Needed: 50,000 covers a year for a steering servo. The cover closes the gear side, supports the output shaft and mounts the servo. z is from the servo's base, x from its middle.

- Middle case: 36.4 × 15.2 mm at z = 16.4. Its locating lips, 34.3 × 13.1 mm outside, reach 1 mm into the cover.
- Vehicle: four 4.5 mm sleeves on 43.4 × 7.6 mm, mounting face z = 19.4; room 55 × 18 mm.
- Horn: 34 N sideways at z = 33.8 on x = 6.1; nothing else above z = 29.7.
- Output bush: 9.2 mm, z = 26 to 28.5, with a key 1.5 mm wide reaching 5.1 mm toward +x; below z = 27.6 it is open for 80° toward −x; load 82 N.
- Output gear: 13.1 mm, up to z = 24.1, with a 6 mm shaft above. Its tab, 2.4 mm wide, reaches 6.2 mm at z = 24.1 to 25.7 and must stop at ±100°.
- Gears at x = −2.65 (10.95 mm, dished 6.8 × 0.9 mm on top) and x = −9.65 (4.3 mm), both up to z = 27.3. Their 1.2 mm pins end at z = 28.3.
- Screws: four, 1.6 mm, at (±16.6, ±5.9), up to z = 20.9.
- Label: 7.5 × 11.7 × 0.2 mm, on the roof at x = −7.4.

Bush and mounting ears belong in one piece, so the horn's 34 N passes straight to the vehicle; the rest of the 82 N is balanced inside the servo. PA6-GF30 is stiff enough and takes formed threads: the screws form them in 1.4 mm pilots, 7.6 mm deep.

The horn force tilts the ears with 34 × 14.4 / 7.6 = 64 N, or 32 N per hole. At 2.2 mm thick they see about 19 MPa. The mounting holes open to the tip, because in ears 49.4 mm overall a closed one would leave only 0.75 mm there.

The 13.1 mm gear needs a 13.5 mm hollow, which thins the side walls to about 0.8 mm. The bush seat is 0.07 mm under size for a press fit and is open toward the neighbouring gear.

Two ribs hang from the ceiling as end stops. The pin sockets are 1.21 mm. One boss reaches down into the dished gear, which shortens the pin's free span; the other is only 2.4 mm across and so clears that gear's teeth.

All of it draws in one direction, with 0.6° draft on the main walls. The outer wall under the ears, 3 mm high, has none.

The model, in build123d:

```python
"""Top cover."""

import math
from collections import namedtuple
from build123d import *

CASE_L, CASE_W, CORNER_R = 36.4, 15.2, 0.9
WALL, DRAFT = 1.0, 0.6
SEAM_Z = 16.4
LEAD_IN, BLEND_R = 0.3, 0.3
BODY_TOP_Z, BODY_FLAT_L, SHOULDER_ANGLE, EDGE_R = 28.6, 19.4, 22, 0.5
STEP_H, STEP_R, LOW_SHOULDER_ANGLE = 0.6, 0.7, 19  # toward the motor the shoulders begin with a step
ROOF_Z, ROOF_FOOT_Z, ROOF_X0, ROOF_X1, ROOF_W = 28.9, 25.4, -14.5, 13.7, 13.0
ROOF_BEVEL, ROOF_DRAFT, ROOF_BLEND_R = 55, 2, 0.25
BOSS_D, BOSS_Z, SHAFT_HOLE_D = 12.2, 29.3, 6.4
PANEL_X, PANEL_L, PANEL_RIM, PANEL_H = -7.4, 8.8, 0.5, 0.3
LABEL_R = 0.5
CEILING_Z, ROOF_WALL = 27.7, 1.1
EAR_SPAN, EAR_W, EAR_Z, EAR_T, EAR_R, EAR_ROOT_R = 49.4, 14.6, 19.4, 2.2, 0.8, 0.4
MOUNT_L, MOUNT_W, MOUNT_D, THROAT_W, THROAT_R = 43.4, 7.6, 4.5, 3.1, 0.35
SCREW_X = 16.6
SCREW_Y = 5.9
PILOT_D = 1.4
PILOT_DEPTH = 7.6
SCREW_BOSS_D = 3.4
FINE_CENTRES, LAST_CENTRES = 7.0, 8.75
Mesh = namedtuple("Mesh", "centres module pinion wheel pinion_d wheel_d pinion_shift wheel_shift")
MESH_3 = Mesh(FINE_CENTRES, 0.35, 10, 30, 4.3, 10.95, 0.1, -0.1)  # its wheel is the third gear, at CENTRE_X; wheel_d is over the tips
OUTPUT_X = 6.1
CENTRE_X = OUTPUT_X - LAST_CENTRES
MOTOR_X = CENTRE_X - FINE_CENTRES
STOP_ANGLE = 100
END_PLAY = 0.1
CLEARANCE = 0.3
GEAR_1_FACE, GEAR_2_FACE, GEAR_3_FACE, PINION_4_FACE = 0.8, 1.3, 2.9, 3.7
GEAR_1_Z = 17.7
GEAR_2_Z = OUTPUT_Z = GEAR_1_Z + GEAR_1_FACE + CLEARANCE
PINION_4_Z = GEAR_2_Z + GEAR_2_FACE + CLEARANCE
OUTPUT_FACE = PINION_4_Z + PINION_4_FACE - OUTPUT_Z
GEAR_3_Z = OUTPUT_Z + OUTPUT_FACE + CLEARANCE
GEAR_TOP_Z = GEAR_3_Z + GEAR_3_FACE
DISH_DEPTH = 0.9
WHEEL_ROOM_D = 13.5  # the top cover's side walls are hollowed to this for the output gear
PIN_SOCKET_D = 1.21
SOCKET_TOP_Z = 28.4
SOCKET_LEAD_IN = 0.15
PIN_BOSS_D, BRIDGE_BOSS_D = 3.2, 2.4  # the narrow boss, at MOTOR_X, stays outside the third gear's teeth
TAB_W = 2.4
STOP_L = 2.5
STOP_T = 1.6
BUSH_Z = 26.0
BUSH_L = 2.5
BUSH_D = 9.2
BUSH_PRESS = 0.07
RING_Z = GEAR_TOP_Z + CLEARANCE
BUSH_CHAMFER = 0.2
BUSH_KEY_W = 1.5
BUSH_KEY_R = 5.1
BUSH_SEAT_D = 11
UP = (Align.CENTER, Align.CENTER, Align.MIN)
OUT = (Align.MIN, Align.CENTER, Align.MIN)
SCREWS = [(sx * SCREW_X, sy * SCREW_Y) for sx in (1, -1) for sy in (1, -1)]


def tan(degrees):
    return math.tan(math.radians(degrees))


def level(z):
    return Plane.XY.offset(z)


def lead_in(x, y, z, d, way, size=LEAD_IN):
    """The chamfer at the mouth of a hole that runs from z up (way 1) or down (way -1)."""
    return Solid.make_cone(d / 2 + size, d / 2, size, Plane((x, y, z), z_dir=(0, 0, way)))


def case_room(z, height):
    """The inside of the case between its four screw bosses, from z on; it widens downward."""
    with BuildPart() as room:
        with BuildSketch(level(z)):
            Rectangle(CASE_L - 2 * WALL, CASE_W - 2 * WALL)
            with GridLocations(2 * SCREW_X + SCREW_BOSS_D, 2 * SCREW_Y + SCREW_BOSS_D, 2, 2):
                RectangleRounded(2 * SCREW_BOSS_D, 2 * SCREW_BOSS_D, SCREW_BOSS_D / 2, mode=Mode.SUBTRACT)
            fillet(vertices().filter_by(lambda v: abs(v.X) > SCREW_X + 0.1 or abs(v.Y) > SCREW_Y + 0.1), BLEND_R + 0.2)
        extrude(amount=height)
        draft(room.faces().filter_by(Axis.Z, reverse=True), level(z), DRAFT)
    return room.part


def shoulders(top_z, flat_l, step=0):
    """The side profile of the top cover: flat in the middle, falling toward both ends, with or without a step toward the motor."""
    run, step_l = (EAR_SPAN - flat_l) / 2, step / tan(ROOF_BEVEL)
    low_z = top_z - run * tan(SHOULDER_ANGLE)
    motor_end = [(-EAR_SPAN / 2, low_z)]
    if step:
        motor_end = [(-flat_l / 2 - step_l, top_z - step), (-EAR_SPAN / 2, top_z - step - (run - step_l) * tan(LOW_SHOULDER_ANGLE))]
    with BuildPart() as prism:
        with BuildSketch(Plane.XZ):
            Polygon((-EAR_SPAN / 2, 0), (EAR_SPAN / 2, 0), (EAR_SPAN / 2, low_z), (flat_l / 2, top_z), (-flat_l / 2, top_z), *motor_end, align=None)
            if step:
                fillet(vertices().filter_by(lambda v: -flat_l / 2 - 2 * step_l < v.X < 0), STEP_R)
        extrude(amount=CASE_W, both=True)
    return prism.part


def roof(top_z, foot_z, inset):
    """The raised roof with its two bevels, or, inset, the room under it."""
    with BuildPart() as block:
        for z in (foot_z, top_z):
            run = (ROOF_Z - z) / tan(ROOF_BEVEL) - inset / math.sin(math.radians(ROOF_BEVEL))
            with BuildSketch(level(z)):
                with Locations(((ROOF_X0 + ROOF_X1) / 2, 0)):
                    Rectangle(ROOF_X1 - ROOF_X0 + 2 * run, ROOF_W - 2 * inset + 2 * (ROOF_Z - z) * tan(ROOF_DRAFT))
        loft(ruled=True)
    return block.part


def top_cover_skin():
    with BuildPart() as skin:
        with BuildSketch(level(EAR_Z)) as waist:
            RectangleRounded(CASE_L, CASE_W, CORNER_R)
        extrude(amount=ROOF_Z - EAR_Z, taper=DRAFT)
        extrude(waist.sketch, amount=SEAM_Z - EAR_Z)
        add(shoulders(BODY_TOP_Z, BODY_FLAT_L, STEP_H), mode=Mode.INTERSECT)
        crown = [e for e in skin.edges() if e.bounding_box().min.Z > EAR_Z + EAR_T and not (abs(e.center().Y) < 1 and abs(e.center().X) < ROOF_X1)]
        fillet(crown, EDGE_R)
        add(roof(ROOF_Z, ROOF_FOOT_Z, 0))
        fillet([e for e in skin.edges(Select.NEW) if abs(e.center().Y) > ROOF_W / 2], ROOF_BLEND_R)
        # Boss round the output, and the frame of the label
        with Locations((OUTPUT_X, 0, ROOF_Z)):
            Cylinder(BOSS_D / 2, BOSS_Z - ROOF_Z, align=UP)
        with BuildSketch(level(ROOF_Z)):
            with Locations((PANEL_X, 0)):
                Rectangle(PANEL_L, ROOF_W)
                RectangleRounded(PANEL_L - 2 * PANEL_RIM, ROOF_W - 2 * PANEL_RIM, LABEL_R, mode=Mode.SUBTRACT)
        extrude(amount=PANEL_H)
        # Ears with their open holes and root blends
        with BuildSketch(level(EAR_Z)):
            RectangleRounded(EAR_SPAN, EAR_W, EAR_R)
            with GridLocations(MOUNT_L, MOUNT_W, 2, 2):
                Circle(MOUNT_D / 2, mode=Mode.SUBTRACT)
            with GridLocations(EAR_SPAN, MOUNT_W, 2, 2):
                Rectangle(EAR_SPAN - MOUNT_L, THROAT_W, mode=Mode.SUBTRACT)
            fillet(vertices().filter_by(lambda v: abs(abs(abs(v.Y) - MOUNT_W / 2) - THROAT_W / 2) < 0.01), THROAT_R)
        extrude(amount=EAR_T)
        root_l = CASE_L - 2 * (EAR_T + EAR_ROOT_R) * tan(DRAFT) + 2 * EAR_ROOT_R
        with BuildSketch(Plane.XZ):
            with Locations((0, EAR_Z + EAR_T)):
                Rectangle(root_l, EAR_ROOT_R, align=(Align.CENTER, Align.MIN))
            with Locations([(side * root_l / 2, EAR_Z + EAR_T + EAR_ROOT_R) for side in (1, -1)]):
                Circle(EAR_ROOT_R, mode=Mode.SUBTRACT)
        extrude(amount=CASE_W / 2 - CORNER_R, both=True)
    return skin.part


def top_cover_room():
    with BuildPart() as room:
        add(shoulders(CEILING_Z, BODY_FLAT_L - 2 * WALL))
        add(case_room(SEAM_Z, ROOF_Z - SEAM_Z), mode=Mode.INTERSECT)
        fillet([e for e in room.edges() if e.bounding_box().min.Z > EAR_Z and abs(e.center().Y) > ROOF_W / 4], BLEND_R)
        add(roof(CEILING_Z, ROOF_FOOT_Z - WALL, ROOF_WALL) & case_room(SEAM_Z, ROOF_Z - SEAM_Z))
    return room.part


with BuildPart() as cover:
    add(top_cover_skin())
    add(top_cover_room(), mode=Mode.SUBTRACT)
    # Room for the output gear's teeth
    with BuildSketch(level(GEAR_3_Z)):
        with Locations((OUTPUT_X, 0)):
            Circle(WHEEL_ROOM_D / 2)
    extrude(amount=SEAM_Z - GEAR_3_Z, taper=-DRAFT, mode=Mode.SUBTRACT)
    # Seat of the output bush, with a pocket for its key, and open toward the third gear
    with BuildSketch(level(BUSH_Z)):
        with Locations((OUTPUT_X, 0)):
            Circle(BUSH_SEAT_D / 2)
            Rectangle(BUSH_KEY_R + WALL, BUSH_KEY_W + 2 * WALL, align=(Align.MIN, Align.CENTER))
    extrude(amount=ROOF_Z - WALL - BUSH_Z)
    with Locations((CENTRE_X, 0, BUSH_Z)):
        Cylinder(MESH_3.wheel_d / 2 + CLEARANCE, RING_Z - BUSH_Z, align=UP, mode=Mode.SUBTRACT)
    # Stop ribs
    with BuildSketch(level(CEILING_Z)):
        for side in (1, -1):
            with Locations(Location((OUTPUT_X, 0), side * STOP_ANGLE)):
                with Locations((BUSH_D / 2 + SOCKET_LEAD_IN, side * (TAB_W + STOP_T) / 2)):
                    Rectangle(STOP_L, STOP_T, align=(Align.MIN, Align.CENTER))
    extrude(amount=GEAR_3_Z - CEILING_Z, taper=DRAFT)
    with Locations((OUTPUT_X, 0, BUSH_Z)):
        Cylinder((BUSH_D - BUSH_PRESS) / 2, BUSH_L, align=UP, mode=Mode.SUBTRACT)
        Cylinder(SHAFT_HOLE_D / 2, BOSS_Z - BUSH_Z, align=UP, mode=Mode.SUBTRACT)
        Box(BUSH_KEY_R + END_PLAY, BUSH_KEY_W + END_PLAY, BUSH_L - BUSH_CHAMFER, align=OUT, mode=Mode.SUBTRACT)
    add(lead_in(OUTPUT_X, 0, BUSH_Z, BUSH_D - BUSH_PRESS, 1, SOCKET_LEAD_IN), mode=Mode.SUBTRACT)
    # Sockets of the gear pins
    for x, d, z in ((CENTRE_X, PIN_BOSS_D, GEAR_TOP_Z - DISH_DEPTH + END_PLAY), (MOTOR_X, BRIDGE_BOSS_D, GEAR_TOP_Z + END_PLAY)):
        with Locations((x, 0, z)):
            Cylinder(d / 2, ROOF_Z - WALL - z, align=UP)
            Cylinder(PIN_SOCKET_D / 2, SOCKET_TOP_Z - z, align=UP, mode=Mode.SUBTRACT)
        add(lead_in(x, 0, z, PIN_SOCKET_D, 1, SOCKET_LEAD_IN), mode=Mode.SUBTRACT)
    # Pilot holes of the case screws
    for x, y in SCREWS:
        with Locations((x, y, SEAM_Z)):
            Cylinder(PILOT_D / 2, PILOT_DEPTH, align=UP, mode=Mode.SUBTRACT)
        add(lead_in(x, y, SEAM_Z, PILOT_D, 1), mode=Mode.SUBTRACT)

result = cover.part
```
